- Closes the opening under a robot's inner arm, through which the elbow gear's screws are reached. Cables lie loosely on its inside.
- Datum: the elbow axis on the arm's flat underside. x runs away from the shoulder.
- The opening is 106 mm wide. It starts at x = -101 and ends in a half circle of 53 mm radius round the axis.
- At x = -104 the casting ends a raised panel, 112 mm wide and 6 mm deep with edges rounded 3 mm. The lid should carry on its line.
- M3 threads, 7 mm deep, at (-91, ±48.5), (-13, ±48.5) and (34.3, ±34.3). They are in lugs 11 mm wide, which reach from the casting's walls into the opening and end flush with the underside.
- Load: the cable bundle and an occasional hand. Dry indoor air.
- 1,000 a year. Visible from outside.

The lid is a visible shell with hardly any load, and 1,000 a year justify a simple mould, so it is ABS with 2.5 mm walls.

It follows the raised panel: 112 mm wide, 6 mm deep, edges rounded 3 mm, with a round end of 56 mm radius. It starts at x = -103.5, which leaves a 0.5 mm seam. The sides have 3° of draft and the mould opens straight, with no slides.

Six countersunk M3 screws hold it, so no head stands out below. Each passes through a boss 7 mm across at the rim, which takes the clamping force up to the arm instead of bending the floor. An M3 × 12 screw then has 6 mm in the casting.

A 2.4 mm rib inside the round end takes the gate, so the mark is hidden once the lid is on.

CAD program (CadQuery, mm):

```python
"""Inner arm lid.

x = 0 is the shoulder axis, so the brief's datum, the elbow axis, stands at x = INNER_LINK. z = 0 is the arm's underside, and the lid hangs below it.
"""

import math
import cadquery as cq

INNER_LINK = 225
WALL = 2.5
MOULD_DRAFT = 3
RIB_DRAFT = 0.6
SCREW_BOSS = 7
CLEARANCE = {2.5: 2.9, 3: 3.4, 4: 4.5, 5: 5.5, 10: 11}
COUNTERSINK = 6.72  # ISO 10642 M3
LID_W, LID_H, LID_EDGE, SEAM = 112, 6, 3, 0.5
LID_FROM = 121
LID_SCREW_X = (134, 212)
LID_SCREW_Y = 48.5
GATE_RIB = 2.4
LID_GATE_X = 275


def polar(radius, angle, x=0):
    return x + radius * math.cos(math.radians(angle)), radius * math.sin(math.radians(angle))


def both_sides(*spots):
    return [(x, side * y) for x, y in spots for side in (1, -1)]


LID_SCREWS = both_sides(*[(x, LID_SCREW_Y) for x in LID_SCREW_X], polar(LID_SCREW_Y, 45, INNER_LINK))


def lid_shell(inset):
    """The lid under the inner arm, or with an inset of one wall the room in it."""
    start, half = LID_FROM + SEAM + inset, LID_W / 2 - inset
    corner = LID_EDGE + 2 - inset
    return (
        cq.Workplane("XY")
        .moveTo(INNER_LINK, half)
        .lineTo(start + corner, half)
        .tangentArcPoint((-corner, -corner))
        .lineTo(start, corner - half)
        .tangentArcPoint((corner, -corner))
        .lineTo(INNER_LINK, -half)
        .threePointArc((INNER_LINK + half, 0), (INNER_LINK, half))
        .close()
        .extrude(inset - LID_H, taper=MOULD_DRAFT)
        .faces("<Z")
        .edges()
        .fillet(LID_EDGE - inset)
    )


def gate_rib(x, rim, height):
    """A rib from round the gate at x into the front wall."""
    x0, x1 = x - GATE_RIB / 2, x + 12
    return (
        cq.Workplane("XY", origin=(0, 0, rim))
        .center((x0 + x1) / 2, 0)
        .slot2D(x1 - x0, GATE_RIB)
        .extrude(height, taper=-RIB_DRAFT)
    )


bosses = (
    cq.Workplane("XY")
    .pushPoints(LID_SCREWS)
    .circle(SCREW_BOSS / 2)
    .extrude(-LID_H, taper=-MOULD_DRAFT)
)
room = lid_shell(WALL).cut(bosses).cut(gate_rib(LID_GATE_X, 0, -LID_H))

# countersunk M3 screws go in from below
result = (
    lid_shell(0)
    .cut(room)
    .faces("<Z")
    .workplane(origin=(0, 0, 0))
    .pushPoints(LID_SCREWS)
    .cskHole(CLEARANCE[3], COUNTERSINK, 90)
)
```
